A floor track for a robot needs a beam along each flank, to tie its six feet together and close its side. The feet stand 1,060 mm apart. Each offers a level step and, at the step's outer end, an upright face. Measured from the step, a flat band that closes the upper part of the side begins at 140 mm, flush with the upright face, and the moving carriage passes overhead at 147 mm. Measured inward from the upright face, the carriage's guide blocks pass at 57 mm, their undersides 96 mm above the step, and the next beam begins at 67 mm. End plates 5,810 mm apart close both ends. When the carriage strikes an end, up to 24 kN may pull along the beam, and a person of 100 kg may stand on it. It is painted with the frame and used indoors; 120 are needed a year.

Height decides this beam, not strength. It has to fill the 140 mm from the feet's step to the band, so a 50 × 140 × 6 mm box section in S355 does the job with nothing but two saw cuts, 5,810 mm apart. It is not a common stock size, so a tube mill has to roll it: 120 beams take about 700 m, or 11 t, a year. The mill's smallest lot must be asked before the size is settled.

The 50 mm width leaves 7 mm to the carriage's guide blocks, and 17 mm to the inner beam. The top stays 7 mm below what passes over it.

The stresses are low. A pull of 24 kN on 2,070 mm² is 12 MPa, and a person midway between two feet adds about 4 MPa. The closed section also resists twisting between the feet.

There are no holes: feet and end plates are welded to it. With no features to tell left from right, the same piece serves both flanks.

CAD program (CadQuery, mm):

```python
"""Far beam; the near one is the same piece. x runs along it and z up; the origin is its middle, 70 above the feet's step and 25 inward from their upright face."""

import cadquery as cq

BED_L = 5810  # the far end mirrors the near one
BEAM_W = 50
BEAM_H = 140
BEAM_WALL = 6
BEAM_R = 9


def box_beam(wide, high, wall, r, length=BED_L):
    outer = cq.Workplane("YZ").box(wide, high, length).edges("|X").fillet(r)
    bore = (
        cq.Workplane("YZ")
        .box(wide - 2 * wall, high - 2 * wall, length)
        .edges("|X")
        .fillet(r - wall)
    )
    return outer.cut(bore)


result = box_beam(BEAM_W, BEAM_H, BEAM_WALL, BEAM_R)
```
